An operator stands at a computer console, 600 mm wide and 800 deep, whose sheet-steel floor must be held 100 mm above the lab floor. Its keyboard shelf juts out 110 mm at the front, 930 mm up. The piece under it should leave room for the operator's toes and keep dirt from getting underneath. The console's floor has four holes for 4.2 mm tapping screws, 230 mm to either side of its middle and 330 mm to front and back, driven from inside. Complete with computer and monitor the console weighs about 100 kg, and people lean on it. It gets mopped round. Twelve consoles a year.

A frame of four boards would need corners, brackets and a top to screw into. One sheet folded down on all four sides has all of that, so I laser-cut 1.5 mm DC01 and fold it to an upside-down tray, powder-coated against the mop.

It is 560 × 760 mm, set back 20 mm from the console on every side for toes. That alone would hardly take the tip of a shoe, but the operator stands at the keyboard shelf, so in front the toes have 130 mm. The walls are 100 mm high and stand on the floor along their whole length. Some 2.6 m of edge share about 1,000 N, under 0.4 N on each millimetre, so the walls need no ribs. The corners are left open for the brake. That leaves a slot about 2 mm wide down each corner, which would let in dirt and mop water, so after coating I close all four from inside with a bead of polyurethane sealant, some 0.4 m in all. Tape on the outside backs the bead until it sets, and it ends level with the walls' lower edges, so that they still stand on the floor.

The top lies flat under the console's floor and has four 3.2 mm holes under its screw holes. The tapping screws cut their threads there from above, so nobody has to tip the console to fit it. It has no levelling feet; on an uneven floor it must be shimmed, and the gap under its walls sealed too.

The part in FreeCAD (millimetres):

```python
"""Plinth, drawn upside down: its top lies on z = 0 and its walls rise to z = 100, where the lab floor is."""

import math

import FreeCAD as App
import Part
from FreeCAD import Vector

SHEET = 1.5  # thickness; also the inside bend radius
SHEET_PILOT = 3.2
CABINET_WIDTH = 600
CONSOLE_DEPTH = 800
CONSOLE_BOTTOM = 100
PLINTH_INSET = 20
PLINTH_SCREWS = [(x, y) for x in (-230, 230) for y in (-330, 330)]


def holes(shape, points, d, start, end):
    cutters = [Part.makeCylinder(d / 2, end - start, Vector(x, y, start)) for x, y in points]
    return shape.cut(cutters)


def folded(edge, y, height):
    """The section of a square bend and its flange, whose outside lies on x = edge."""
    bend = 2 * SHEET
    x = edge - bend
    diagonal = math.sqrt(0.5)

    def arc(start, radius, end):
        middle = Vector(x + radius * diagonal, y, bend - radius * diagonal)
        return Part.Arc(start, middle, end).toShape()

    outer_start, outer_end = Vector(x, y, 0), Vector(edge, y, bend)
    inner_start, inner_end = Vector(edge - SHEET, y, bend), Vector(x, y, SHEET)
    outer_top, inner_top = Vector(edge, y, height), Vector(edge - SHEET, y, height)
    return Part.Face(Part.Wire([
        arc(outer_start, 2 * SHEET, outer_end),
        Part.makeLine(outer_end, outer_top),
        Part.makeLine(outer_top, inner_top),
        Part.makeLine(inner_top, inner_start),
        arc(inner_start, SHEET, inner_end),
        Part.makeLine(inner_end, outer_start),
    ]))


def tray(width, depth, height):
    """A sheet on z = 0 with flanges folded up to the given height; the corners stay open for the brake."""
    x = width - 4 * SHEET
    y = depth - 4 * SHEET
    sheet = Part.makeBox(x, y, SHEET, Vector(-x / 2, -y / 2, 0))
    flanges = []
    for edge, span, angle in ((width / 2, y, 0), (depth / 2, x, 90)):
        flange = folded(edge, -span / 2, height).extrude(Vector(0, span, 0))
        for turn in (angle, angle + 180):
            flanges.append(flange.rotated(Vector(0, 0, 0), Vector(0, 0, 1), turn))
    return sheet.multiFuse(flanges).removeSplitter()


def make_plinth():
    """The slots at its corners are sealed from inside after coating."""
    part = tray(CABINET_WIDTH - 2 * PLINTH_INSET, CONSOLE_DEPTH - 2 * PLINTH_INSET, CONSOLE_BOTTOM)
    return holes(part, PLINTH_SCREWS, SHEET_PILOT, 0, SHEET)


result = make_plinth()
Part.show(result)
```
